Three legs hold a small round table 22.5 mm above the deck of a wooden automaton. Deck and table are each 2.5 mm thick and have matching slots of 4.9 x 2.5 mm, long side radial, centred 21.5 mm from the mill's axis; the table's edge is at 31 mm. A gearbox lies flat against the deck's underside and a millstone turns 0.8 mm above the table, so nothing may stand out of either far face. The table weighs about 4 g, and the legs otherwise take only knocks. They are in full view and should look like furniture. With three per model, 60,000 are needed a year.

The load is tiny, so the joints and the look decide the shape. The leg is laser-cut from 2.5 mm plywood and stands edge-on to the axis.

Its body is 22.5 mm high, and its shoulders set the table's height. A 5 mm tab at each end grips the 4.9 mm slot by 0.1 mm. The tabs are 2 mm long in 2.5 mm sheets, so they stop 0.5 mm short of the gearbox and of the stone's side.

The body is 13 mm wide at the ends, which gives a 4 mm shoulder on each side of the tab to keep the table level. Between them an arc on each edge narrows it to 7 mm, for looks. The arcs stop 3.5 mm from each end, so the shoulders keep their full width.

The part in build123d (millimetres):

```python
"""Table leg, drawn lying flat: y is up, x runs radially from the mill's axis, and the origin is at mid-height and mid-width on one face."""

from build123d import *

PLY = 2.5
LEAD_IN = 0.3  # on the tabs' corners
SHORT_TAB = 5
TAB_SINK = 0.5  # tabs end this far short of the faces that the stone and the gearbox need clear
TABLE_LEG_H, TABLE_LEG_W, TABLE_LEG_WAIST, TABLE_LEG_FOOT = 22.5, 13, 7, 3.5


def tongue(length, width):
    """A strip, length along x and width along y, whose ends are tabs, with their corners broken to find the slot."""
    with BuildSketch() as strip:
        Rectangle(length, width)
        chamfer(strip.vertices(), LEAD_IN)
    return strip.sketch


depth, half_chord = (TABLE_LEG_W - TABLE_LEG_WAIST) / 2, TABLE_LEG_H / 2 - TABLE_LEG_FOOT
waist_r = (half_chord**2 + depth**2) / (2 * depth)
with BuildPart() as leg:
    with BuildSketch():
        Rectangle(TABLE_LEG_W, TABLE_LEG_H)
        with GridLocations(TABLE_LEG_WAIST + 2 * waist_r, 0, 2, 1):
            Circle(waist_r, mode=Mode.SUBTRACT)
        add(tongue(SHORT_TAB, TABLE_LEG_H + 2 * (PLY - TAB_SINK)))
    extrude(amount=PLY)

result = leg.part
```
